- Joins a robot's upper arm to its rolling forearm; 400 yearly, indoors.
- Datum: elbow axis (y, left positive), x forward, z up; mm.
- Sits in a fork 124 wide.
- Right: reducer seat y=−44, pilot Ø86, flange Ø107, twelve M4 on Ø96, Ø5 dowel at radius 48, 15° above +x; 127 N m peak.
- Left, y=60: bearing Ø52×7; Ø6 setting pin (x 4.6, z 37.7).
- Front: roll reducer, axis z=35, seat x=113, pilot Ø64, flange Ø84, twelve M3 on Ø74, Ø3 dowel at radius 37, 15° above +y; 44 N m. Forearm starts x=130; 4 mm setting blade 52.5 above roll axis.
- Inside: motor 40 square, x=−49.5 to 58.5, z=−5; enters from behind.
- Rear, x=−59: cover M3 (y±38, z −14/42); bracket M3 (y −37, z 20.8/31.2); earth M4 (y 37, z 14).
- Stop buffer Ø25 meets z=−25 near x=117.
- Clips: M4 (104,±57,20), (73,±52.5,78) facing 35° up.

Two reducers at right angles and a motor between them need a hollow box with accurate seats. I cast it in A356 round a sand core and machine the seats; milling the inside from solid would waste most of the block.

The shell is 5 mm thick. It grows to 10 mm at both reducer seats and at the bearing, so the M4 and M3 screws get at least two diameters of thread. The bearing bore ends in a 2.5 mm lip.

The housing is 120 mm wide, which leaves 2 mm to each side of the fork. Its front face is at x = 129, 1 mm short of the forearm, with a notch for the setting blade.

The rear is open over 62 × 99 mm. The core is held there, and the motor later goes in the same way.

Under the neck a land 22 mm wide is cast on and milled flat at z = −25, so the buffer meets a true face.

The model, in CadQuery:

```python
"""Elbow housing."""

import math
import cadquery as cq


def polar(r, angle, at=(0, 0)):
    return at[0] + r * math.cos(math.radians(angle)), at[1] + r * math.sin(math.radians(angle))


def bolt_circle(d, count, start=0):
    return [polar(d / 2, start + 360 * k / count) for k in range(count)]


def corners(u, v, at=(0, 0)):
    return [(at[0] + a, at[1] + b) for a, b in ((u, v), (-u, v), (-u, -v), (u, -v))]


def shifted(points, at):
    return [(u + at[0], v + at[1]) for u, v in points]


J4_Z = 35  # J3 up to the J4 line
FOREARM = 340  # J3 to the wrist centre
WALL = 5  # castings
DRAFT = 1.2  # degrees, from the middle plane of each casting
STOCK = 2  # on cast faces that are machined
LEAD_IN = 0.5
FAR = 125  # beyond the widest link
ELBOW_FRONT, ELBOW_BACK, ELBOW_TAIL, ELBOW_HALF = 129, -59, -75, 60
ELBOW_ROWS = [(0, -67, 93, 63, 5), (22, -66, 93, 63, 5), (45, -59, 92, 62, 5), (68, -45, 91, 60, 4.4), (90, -31, 91, 58, 3.4), (110, -23, 91, 57, 2.4),
              (ELBOW_FRONT + STOCK, -21, 91, 56, 2)]
ELBOW_ROUND = 3.2  # fullness of the tail, seen from the side
FORE_BACK = ELBOW_FRONT + 1 - FOREARM
PITCH = {3: 0.5, 4: 0.7}
THREAD_DEPTH = {3: 8, 4: 8}  # blind
DOWEL_PLAY = 0.02  # of the reamers, for retaining compound
REDUCER = {
    "J3": {"flange": 107, "m": 4, "bolts": bolt_circle(96, 12), "pilot": 86, "out_z": 16},
    "J4": {"flange": 84, "m": 3, "bolts": bolt_circle(74, 12), "pilot": 64, "out_z": 20},
}
PINS = {"J3": (5, polar(48, 15)), "J4": (3, polar(37, 15))}  # one dowel clocks each housing
PILOT_DEPTH = 3
BELT_LEAN = 7  # the J3 motor lies behind the arm's centre line
FORK = {"J3": {"half": ELBOW_HALF, "bearing": (40, 52, 7), "lead": 90 + BELT_LEAN}}
BEARING_FLOAT = 0.01
SETTING_PIN = {"J3": (6, 38)}
NOTCH_W = 4
NOTCH_L = 4
J4_NOTCH = 52.5
ELBOW_LAND, LAND_ROOT, LAND_W = (117, -25), 101, 22  # under the elbow's neck, for the upper arm's stop buffer
J4_ROOM = 100
FLANGE_ROOM = 1
BEARING_LIP = 4
J3_SEAT = REDUCER["J3"]["out_z"] - ELBOW_HALF
J4_OUT = FORE_BACK + PILOT_DEPTH
J4_SEAT = FOREARM + J4_OUT - REDUCER["J4"]["out_z"]
ELBOW_SCREWS = corners(38, 28, (0, 14))
ELBOW_TONGUE = (37, 26)
BRACKET_HOLES = [(0, 5.2), (0, -5.2)]
EARTH_AT = {"elbow": (-37, 14)}  # M4
ELBOW_CLIPS, CLIP_BOSS = [(104, 57, 20, 0), (73, 52.5, 78, 35)], (10, 13)


def flank(y, x=0, z=0):
    """A face that looks out to the left (y > 0) or right; its second axis points down on the left, up on the right."""
    return cq.Plane((x, y, z), (1, 0, 0), (0, math.copysign(1, y), 0))


def front(x, z=0):
    return cq.Plane((x, 0, z), (0, 1, 0), (1, 0, 0))


def back(x, z=0):
    return cq.Plane((x, 0, z), (0, -1, 0), (-1, 0, 0))


def oblong(u0, u1, v0, v1, r):
    outline = cq.Sketch().rect(u1 - u0, v1 - v0).vertices().fillet(r)
    return outline.moved(cq.Location(((u0 + u1) / 2, (v0 + v1) / 2, 0)))


def disc(face, d, height):
    return cq.Workplane(face).circle(d / 2).extrude(height)


def loft_section(row):
    """One row of a loft: two halves that lean in from the parting plane by the draft."""
    station, low, high, half, fullness = row
    lean, steps, halves = math.tan(math.radians(DRAFT)), 20, []
    for hand in (1, -1):
        points = []
        for c, s in (polar(1, 180 * k / steps) for k in range(steps + 1)):
            reach = (abs(c) ** fullness + abs(s) ** fullness) ** (-1 / fullness)
            y = half * reach * s
            points.append(cq.Vector(station, hand * y, (low + high) / 2 + hand * ((high - low) / 2 - lean * y) * reach * c))
        ways = [cq.Vector(0, way * hand, -lean * hand) * (half * math.pi / steps) for way in (1, -1)]
        halves.append(cq.Edge.makeSpline(points, tangents=ways, parameters=list(range(steps + 1)), scale=False))
    return cq.Wire.assembleEdges(halves)


def nose(row, tip, roundness):
    """Rows that close a loft from the given row out to its tip."""
    station, low, high, half, fullness = row
    middle, rows = (low + high) / 2, []
    for t in (0.25, 0.48, 0.68, 0.83, 0.93, 0.98, 0.997):
        tall = (high - low) / 2 * (1 - t ** roundness) ** (1 / roundness)
        rows.append((station + (tip - station) * t, middle - tall, middle + tall, half * (1 - t ** fullness) ** (1 / fullness), fullness - (fullness - 3) * t ** 4))
    return rows


def inside(rows, wall):
    return [(station, low + wall, high - wall, half - wall, fullness) for station, low, high, half, fullness in rows]


def evened(rows, count=24):
    """Rows at even steps, on curves that pass through the given ones without overshoot."""
    steps = [math.hypot(b[0] - a[0], max(abs(v - u) for u, v in zip(a[1:4], b[1:4]))) for a, b in zip(rows, rows[1:])]
    rates = [[(v - u) / h for u, v in zip(a, b)] for a, b, h in zip(rows, rows[1:], steps)]
    slopes = [rates[0], *([2 * p * q / (p + q) if p * q > 0 else 0 for p, q in zip(a, b)] for a, b in zip(rates, rates[1:])), rates[-1]]
    for i in range(count):
        run, k = i * sum(steps) / (count - 1), 0
        while k < len(steps) - 1 and run > steps[k]:
            run, k = run - steps[k], k + 1
        t, h = run / steps[k], steps[k]
        yield [(1 + 2 * t) * (1 - t) ** 2 * a + t * (1 - t) ** 2 * h * p + t * t * (3 - 2 * t) * b + t * t * (t - 1) * h * q
               for a, b, p, q in zip(rows[k], rows[k + 1], slopes[k], slopes[k + 1])]


def lofted(rows):
    return cq.Workplane(obj=cq.Solid.makeLoft([loft_section(row) for row in evened(sorted(rows))]))


def block(x0, x1, y0, y1, z0, z1):
    return cq.Workplane("XY", origin=(x0, y0, z0)).box(x1 - x0, y1 - y0, z1 - z0, centered=False)


def drill(body, face, points, d, depth):
    return body.cut(cq.Workplane(face).pushPoints(points).circle(d / 2).extrude(-depth))


def seat(body, face, d, depth):
    """A fitting bore with its lead-in."""
    lead_in = cq.Solid.makeCone(d / 2, d / 2 + LEAD_IN, LEAD_IN, face.origin - face.zDir * LEAD_IN, face.zDir)
    return drill(body, face, [(0, 0)], d, depth).cut(cq.Workplane(obj=lead_in))


def tap(body, face, points, m, run_out=3):
    """Blind threads, drilled some pitches deeper."""
    depth = THREAD_DEPTH[m]
    body = drill(body, face, points, m, depth)
    return drill(body, face, points, m - PITCH[m], depth + run_out * PITCH[m])


def ream(body, face, points, d, depth):
    """Blind dowel holes."""
    body = drill(body, face, points, d + DOWEL_PLAY, depth)
    return drill(body, face, points, d - 0.2, depth + 1)


def pin_hole(body, face, joint, depth):
    d, at = PINS[joint]
    return drill(body, face, [at], d + DOWEL_PLAY, depth)


def clip_faces():
    return [cq.Plane((x, hand * y, z), (1, 0, 0), (0, *polar(hand, hand * angle))) for x, y, z, angle in ELBOW_CLIPS for hand in (1, -1)]


def machine_support(body, joint):
    """The cable side of the link in a fork: bearing seat, cable way and setting hole."""
    fork = FORK[joint]
    face, (_, outer, width) = flank(fork["half"]), fork["bearing"]
    d, r = SETTING_PIN[joint]
    body = seat(body, face, outer + BEARING_FLOAT, width + 0.5)
    body = drill(body, face, [(0, 0)], outer - BEARING_LIP, 11)
    return ream(body, face, [polar(-r, fork["lead"])], d, d)


def elbow_skin(wall=0):
    rows = inside(ELBOW_ROWS, wall)
    return lofted(rows + nose(rows[0], ELBOW_TAIL + wall, ELBOW_ROUND))


def elbow_land():
    z = ELBOW_LAND[1] - STOCK
    outline = oblong(LAND_ROOT - 4, ELBOW_FRONT + STOCK - 0.5, z, z + 9, 1)
    return cq.Workplane("XZ").placeSketch(outline).extrude(LAND_W / 2, both=True, taper=DRAFT)


def land_cut():
    """Seen from the neck."""
    return oblong(-LAND_W - 6, LAND_W + 6, ELBOW_LAND[1] - 20, ELBOW_LAND[1], 8.5)


def elbow_tail_screws():
    return ELBOW_SCREWS + shifted(BRACKET_HOLES, ELBOW_TONGUE)


def elbow_opening():
    return oblong(-31, 31, -42, 57, 8)


def elbow_core():
    core = (
        elbow_skin(WALL)
        .intersect(block(ELBOW_BACK + 7, J4_SEAT - 10, WALL - ELBOW_HALF, ELBOW_HALF - WALL, -FAR, FAR))
        .cut(disc(flank(J3_SEAT + 10), REDUCER["J3"]["flange"] + 11, 60))
        .cut(disc(flank(ELBOW_HALF - 10), 94, 60))
    )
    for face in clip_faces():
        core = drill(core, face, [(0, 0)], *CLIP_BOSS)
    return (
        core
        .union(disc(flank(J3_SEAT + 10), REDUCER["J3"]["pilot"] - 2 * STOCK, 32))
        .union(disc(flank(J3_SEAT - STOCK), REDUCER["J3"]["flange"] - 2 * STOCK, 20))
        .union(disc(flank(ELBOW_HALF - 10), FORK["J3"]["bearing"][1] - 8, 16))
        .union(disc(front(J4_SEAT - 10, J4_Z), REDUCER["J4"]["pilot"] - 2 * STOCK, 29))
        .union(disc(front(J4_SEAT + STOCK, J4_Z), J4_ROOM - 2 * STOCK, 17))
        .union(cq.Workplane(back(ELBOW_BACK + 8)).placeSketch(elbow_opening()).extrude(11))
    )


def make_elbow_housing():
    elbow = (
        elbow_skin()
        .union(elbow_land())
        .intersect(block(ELBOW_BACK, ELBOW_FRONT, -ELBOW_HALF, ELBOW_HALF, -FAR, FAR))
        .cut(elbow_core())
    )
    for joint, face, room in (("J3", flank(J3_SEAT), REDUCER["J3"]["flange"] + FLANGE_ROOM), ("J4", front(J4_SEAT, J4_Z), J4_ROOM)):
        reducer = REDUCER[joint]
        elbow = elbow.cut(disc(face, room, 60))
        elbow = seat(elbow, face, reducer["pilot"], 10)
        elbow = drill(elbow, face, reducer["bolts"], reducer["m"], 10)
        elbow = pin_hole(elbow, face, joint, 10)
    elbow = machine_support(elbow, "J3")
    notch = (
        cq.Workplane(front(ELBOW_FRONT - NOTCH_L, J4_Z))
        .center(0, J4_NOTCH + 1.5 * NOTCH_W)
        .slot2D(3 * NOTCH_W, NOTCH_W, 90)
        .extrude(60)
    )
    elbow = elbow.cut(notch)
    elbow = elbow.cut(cq.Workplane(front(LAND_ROOT)).placeSketch(land_cut()).extrude(60))
    elbow = tap(elbow, back(ELBOW_BACK), elbow_tail_screws(), 3)
    elbow = tap(elbow, back(ELBOW_BACK), [EARTH_AT["elbow"]], 4)
    for face in clip_faces():
        elbow = tap(elbow, face, [(0, 0)], 4)
    return elbow


result = make_elbow_housing()
```
